- What it does: skin of a prosthetic hand's thumb. It is the gripping surface and keeps water out.
- Visible shape, fixed by the hand's styling: a curved thumb 51 mm from pivot to the middle of its tip, about 20 mm thick at the root and 10 mm at the tip, with a nail.
- Inside, from about 11 mm past the pivot to the tip: a rigid core of the same shape, 1.15 mm smaller all round, which must not slip or rattle. The root holds the thumb's mechanism.
- At the root: an opening in the hand's silicone glove, shaped to the thumb's outside; the joint must be tight all round. The glove's hollow must stay open to the thumb's mechanism.
- Load: 100 N of pinch on the pad. The thumb swings 41 degrees, and the glove takes up the folding.
- Sweat, rain, washing, and cold down to -40 °C.
- 200 a year.

Silicone suits this skin: it grips, stays soft in the cold, stands washing and bonds to the silicone glove with silicone adhesive.

I make the wall 1.4 mm where the core lies, and 1.2 mm at the root, for the mechanism's sake. The core is 1.15 mm smaller than the outside, so a 1.2 mm wall would squeeze it by only 0.05 mm all round, or 0.1 mm across. That is too little: moulded silicone of this size varies by about 0.2 mm across either way, and the core by as much, so the skin could sit up to 0.3 mm loose and slip. With 1.4 mm the squeeze is 0.5 mm across and outlasts the 0.4 mm. The wall thickens smoothly over the last 1.8 mm before the core. The inside is plain, with no nail or creases, so nothing catches on the core. But at 0.5 mm of squeeze, and up to 0.9 mm with the spread, dry silicone drags: the core is wetted with isopropyl alcohol, slides in, and the alcohol dries off.

The stall is pressed between two halves that part along the thumb, round a core that forms the inside. The thumb narrows from root to tip and is open at the wide end, so the skin peels off that core without much stretch. The nail is raised by 0.35 mm, which shows clearly and still leaves the mould.

At the root the outside keeps the thumb's full form and fills the glove's opening as a bonding face. The inside is cut back there to the glove's own hollow, so nothing stands in the way of the mechanism.

CAD program (CadQuery, mm):

```python
"""Thumb stall. The thumb stands over the index finger in the mould's pull, so its skin is moulded apart and bonded into the glove all round.

It is drawn in the hand's frame: x along the fingers, y toward the back of the hand, z along the knuckles toward the thumb.
The thumb's pivot runs along z at x 40, y -21; the middle of the root is at z 40.3.
"""

from math import cos, dist, exp, hypot, pi, radians, sin, sqrt
import cadquery as cq

WRIST_X = 220
KNUCKLE_LEAN = 35
HAND = cq.Location(cq.Vector(WRIST_X, 0, 0), cq.Vector(0, 1, 0), KNUCKLE_LEAN)
CUFF_R = 18.7
WRIST_GROOVES = [(217.4, 0), (220.1, 0.6), (222.7, 1.4), (225, 3), (227.3, 5.2)]
WRIST_GROOVE_DEPTH, GLOVE_WALL, DIGIT_WALL = 0.7, 1.4, 1.2
PALM_ROWS = [(227.3, 18.9, 227.3, -22.3, -19.2, 19, 18.9, 0, 0.25), (236, 19.1, 233, -25.9, -20.4, 19.2, 17, 0, 0.6), (246, 19.2, 240, -28.7, -20.8, 19.4, 14.4, 0, 0.7), (257, 19.2, 248, -30, -20.2, 19.5, 13.2, 0, 0.6),
             (269, 18.6, 256, -30.8, -18.5, 19.5, 13, 0, 0.3), (281, 16.5, 261, -32.5, -16.6, 19.1, 12, 0.5, 0.1), (290.5, 13.3, 264, -33.8, -14.8, 17, 10, 1.2, 0), (296.2, 9.4, 267.4, -35.1, -11, 13.8, 8.5, 1.2, 0),
             (299.9, 5.2, 270.2, -35.6, -4.8, 10.8, 7, 0.5, 0), (301.2, 0.6, 273.5, -34.4, 0.2, 6.2, 3.5, 0, 0)]
PALM_CROWN = 0.05
PALM_CREASES = [(241, -14.5, 254, -15.5, 2.4, 0.6), (254, -15.5, 268, -11, 2.4, 0.8), (270, -6, 275, -3, 4.5, 0.7), (279, -10, 280, -14, 4, -0.8), (274, -20, 269, -29, 3.5, -0.6),
                (256, -19.5, 268, -15.5, 2.6, -0.4), (285.5, -4, 283.5, -15, 2.6, 0.5), (283.5, -15, 276.5, -23, 2.6, 0.5), (276.5, -23, 272, -31.5, 2.6, 0.5), (258, -28.5, 264, -28, 2.6, 0.5)]
BELLOWS_FROM, BELLOWS_TO, BELLOWS_R = cq.Vector(251.5, -11, 3.2), cq.Vector(271, -19.6, 11), (17, 11.2)
BELLOWS_RIBS, BELLOWS_DEPTH, BELLOWS_BLEND = 4, 1.3, 6
WEB_FROM, WEB_TO, WEB_R = cq.Vector(270, -13, 10.2), cq.Vector(284, -4.5, 5), 10
THUMB_AXIS = (40, -21)
THUMB_BALL_R = 10.3
THUMB_BALL_W = 40.3
THUMB = [(*THUMB_AXIS, THUMB_BALL_W, 10.2, 10.2), (48, -27.8, 43.3, 8.6, 8.5), (56.5, -34, 45.2, 7.6, 7.4), (65.5, -39.2, 45.7, 6.9, 6.7), (75, -42.9, 44.6, 6, 5.9), (85, -44.5, 41, 5.2, 5)]
NAIL_HEIGHT = 0.35
# The thumb's wall over its rigid core, which begins at row 1 and is 1.15 smaller than the outside: the skin squeezes it by 0.25 all round.
CORE_WALL = 1.4


def ease(t):
    t = min(max(t, 0), 1)
    return t * t * (3 - 2 * t)


def row_at(rows, key):
    """The row at key (its first column), on a smooth curve through all rows."""
    k = min(max(sum(r[0] <= key for r in rows) - 1, 0), len(rows) - 2)
    a, b, before, after = rows[k], rows[k + 1], rows[max(k - 1, 0)], rows[min(k + 2, len(rows) - 1)]
    h = b[0] - a[0]
    t = (key - a[0]) / h
    return [p + (q - p) * t * t * (3 - 2 * t) + h * t * (1 - t) * ((1 - t) * (q - o) / (b[0] - before[0]) - t * (r - p) / (after[0] - a[0])) for o, p, q, r in zip(before, a, b, after)][1:]


def counted(rows):
    return [(k, *row) for k, row in enumerate(rows)]


def hoop(points):
    return cq.Wire.assembleEdges([cq.Edge.makeSpline(points, periodic=True, parameters=list(range(len(points) + 1)))])


def skinned(*bands):
    """A solid whose skin is lofted through bands of hoops, each band beginning where the last ends; the two open ends are closed flat."""
    lofts = [cq.Solid.makeLoft([hoop(points) for points in band]) for band in bands]
    faces = [face for loft in lofts for face in loft.Faces() if face.geomType() != "PLANE"]
    faces += [cq.Face.makeFromWires(hoop(points)) for points in (bands[0][0], bands[-1][-1])]
    return cq.Solid.makeSolid(cq.Shell.makeShell(faces)).fix()


def bellows_radius(t):
    return BELLOWS_R[0] + (BELLOWS_R[1] - BELLOWS_R[0]) * max(t, 0) ** 1.3


def thenar_distance(p):
    """How far p lies outside the ball of the thumb, the smooth cone under the bellows."""
    axis = BELLOWS_TO - BELLOWS_FROM
    length, rel = axis.Length, p - BELLOWS_FROM
    s = rel.dot(axis) / length
    t = min(max(s / length, 0), 0.9)
    return hypot(sqrt(max(rel.dot(rel) - s * s, 0)), 0.9 * (s - t * length)) - bellows_radius(t) + 2 + 1.8 * t * t


def web_distance(p):
    way = WEB_TO - WEB_FROM
    t = min(max((p - WEB_FROM).dot(way) / way.dot(way), 0), 1)
    return (p - WEB_FROM - way * t).Length - WEB_R


def blended(a, b, width):
    return min(a, b) - max(width - abs(a - b), 0) ** 2 / (4 * width)


def bellows(inset):
    """The room in the cone at the thumb's root; it is plain, so that the wall is thin between the ribs."""
    axis = BELLOWS_TO - BELLOWS_FROM
    steps = [k / (4 * BELLOWS_RIBS) for k in range(4 * BELLOWS_RIBS + 1)]
    ribs = [(bellows_radius(t) - inset - BELLOWS_DEPTH, t * axis.Length) for t in steps]
    outline = [(ribs[0][0] - 5.5, -11 + 2 * inset), (ribs[0][0] - 1.8, -6.5 + inset), (ribs[0][0] - 0.1 - 0.3 * inset, -2.6), *ribs, (ribs[-1][0] - 0.9, axis.Length + 2 - inset)]
    side = cq.Vector(0, 0.5, -1)
    plane = cq.Plane(BELLOWS_FROM, axis.cross(side).cross(axis), side.cross(axis))
    return (
        cq.Workplane(plane)
        .moveTo(0, outline[0][1])
        .lineTo(*outline[0])
        .spline(outline)
        .lineTo(0, outline[-1][1])
        .close()
        .revolve(360, (0, 0), (0, 1))
    )


def crease_depth(x, z):
    total = []
    for x0, z0, x1, z1, width, depth in PALM_CREASES:
        t = min(max(((x - x0) * (x1 - x0) + (z - z0) * (z1 - z0)) / ((x1 - x0) ** 2 + (z1 - z0) ** 2), 0), 1)
        total.append(depth * exp(-(dist((x, z), (x0 + t * (x1 - x0), z0 + t * (z1 - z0))) / width) ** 2))
    return max(total) + min(total)


PALM_ANGLES = [-90 + a + 18 * sin(radians(a)) for a in range(0, 360, 6)]


def palm_hoop(station, inset):
    """The palm's section at that row, blended with the bellows. Its points begin on the back of the hand and lie closer on the palm."""
    x1, z1, x0, z0, palm, back, edge, lead, square = row_at(counted(PALM_ROWS), station)
    half, thick, swing = dist((x0, z0), (x1, z1)) / 2, (back - palm) / 2, WRIST_GROOVES[-1][1] * (1 - ease(station / 2.5))
    up, middle = ((x1 - x0) / half / 2, (z1 - z0) / half / 2), ((x0 + x1) / 2, (palm + back) / 2, (z0 + z1) / 2)
    eye = 0.3 * half * ease(station / 4), -4 * ease(station / 4) * (1 - ease((station - 4) / 3))

    def place(s, t):
        ahead = swing * (t / CUFF_R) ** 2 - lead * t / thick
        return cq.Vector(middle[0] + s * up[0] + ahead * up[1], middle[1] + t, middle[2] + s * up[1] - ahead * up[0])

    def outside(s, t):
        p, deep = place(s, t), thick * (1 - PALM_CROWN * ease(station / 2) * (1 - ease((station - 4) / 3)) * (s / half) ** 2) - inset
        power = 2 + square * (s < 0)
        body = (max(abs(s) - half + edge, 0) ** power + abs(t * (edge - inset) / deep) ** power) ** (1 / power) - edge + inset
        thumb = thenar_distance(p) + inset + 6 * (1 - ease(station / 1.5))
        skin = blended(blended(body, web_distance(p) + inset + 6 * ease(station - 7), 2), thumb, BELLOWS_BLEND * (1 - 0.6 * ease((p.z - 10) / 8)))
        return skin + (crease_depth(p.x, p.z) * (1 - ease(station - 7)) if t < 0 else 0) + WRIST_GROOVE_DEPTH * (1 - ease(station / 0.6))

    points = []
    for angle in PALM_ANGLES:
        way, near, far = (cos(radians(angle)) * half / thick, -sin(radians(angle))), 0, 45
        for _ in range(18):
            r = (near + far) / 2
            near, far = (near, r) if outside(eye[0] + r * way[0], eye[1] + r * way[1]) > 0 else (r, far)
        points.append(place(eye[0] + r * way[0], eye[1] + r * way[1]))
    return points


def wrist_hoops(root, inset):
    """The hoops in the grooves from the cuff to the palm's first section, root."""
    hoops, last = [], len(WRIST_GROOVES) - 1
    for k, (x, swing) in enumerate(WRIST_GROOVES[:-1]):
        r, grown = CUFF_R - inset - WRIST_GROOVE_DEPTH + 0.3 * ease(k), ease((k - last + 1.6) / 1.6)
        plain = [cq.Vector(0, -r * sin(radians(a)), r * cos(radians(a))) for a in PALM_ANGLES]
        points = [p + (cq.Vector(0, q.y, q.z) - p) * grown for p, q in zip(plain, root)]
        hoops.append([p + cq.Vector(x + swing * (p.y / CUFF_R) ** 2, 0, 0) for p in points])
    return hoops + [root]


def palm_body(inset):
    """The room inside wrist and palm as one solid, which runs out at the cuff and stops short of the webs."""
    last = len(PALM_ROWS) - 1
    palm = [palm_hoop(k / 4, inset) for k in range(4 * last - 1)]
    wrist = wrist_hoops(palm[0], inset)
    return skinned([[p - cq.Vector(1, 0, 0) for p in wrist[0]], *wrist[1:]], palm)


def digit_plane(k):
    """The section's plane at row k: z along the digit, x along the knuckles."""
    rows = counted(THUMB)
    way = cq.Vector(*row_at(rows, k + 0.01)[:3]) - cq.Vector(*row_at(rows, k - 0.01)[:3])
    return cq.Plane(tuple(row_at(rows, k)[:3]), way.cross(cq.Vector(0, 0, 1)).cross(way), way)


def digit_body(grow=0.0, tight=0.0):
    """The thumb from its ball to its tip. Shrunk, it is the room in the glove.

    From row 1 on it is smaller by tight all round, which comes in over the sixth of a row before.
    """
    rows, hoops, last = counted(THUMB), [], len(THUMB) - 1

    def section(plane, wide, thick, ahead=0.0):
        return [plane.toWorldCoords((wide * cos(t) * (1 + 0.1 * sin(t) ** 2), thick * sin(t) * (1 + 0.1 * cos(t) ** 2), ahead)) for t in (pi * (k / 8 + 0.25) for k in range(16))]

    for step in range(6 * last + 1):
        k = step / 6
        wide, thick = row_at(rows, k)[3:]
        grown = grow - tight * ease(6 * k - 5)
        hoops.append(section(digit_plane(k), wide + grown, thick + grown))
    tip = [section(digit_plane(last), (wide + grown) * cos(radians(a)), (thick + grown) * cos(radians(a)), (1.25 * wide + grown) * sin(radians(a))) for a in (16, 31, 45, 58, 71, 83)]
    ball = [section(digit_plane(0), *[(rows[0][4] + grow) * cos(radians(a))] * 2, -(THUMB_BALL_R + grow) * sin(radians(a))) for a in range(84, 0, -12)]
    return skinned(ball + hoops + tip)


def digit_form():
    """The thumb's outer form with its nail."""
    end = digit_plane(len(THUMB) - 1.15)
    nail = (
        cq.Workplane(cq.Plane(end.origin, end.zDir, end.yDir))
        .placeSketch(cq.Sketch().rect(9, 1.35 * THUMB[-1][3]).vertices().fillet(2.8))
        .extrude(8)
        .intersect(cq.Workplane(obj=digit_body(NAIL_HEIGHT)))
    )
    return cq.Workplane(obj=digit_body()).union(nail)


def palm_room():
    return cq.Workplane(obj=palm_body(GLOVE_WALL)).union(bellows(GLOVE_WALL - 0.3))


def stall_room():
    palm = palm_room().val().moved(HAND.inverse)
    return cq.Workplane(obj=digit_body(-DIGIT_WALL, tight=CORE_WALL - DIGIT_WALL)).union(cq.Workplane(obj=palm))


result = digit_form().cut(stall_room())
```
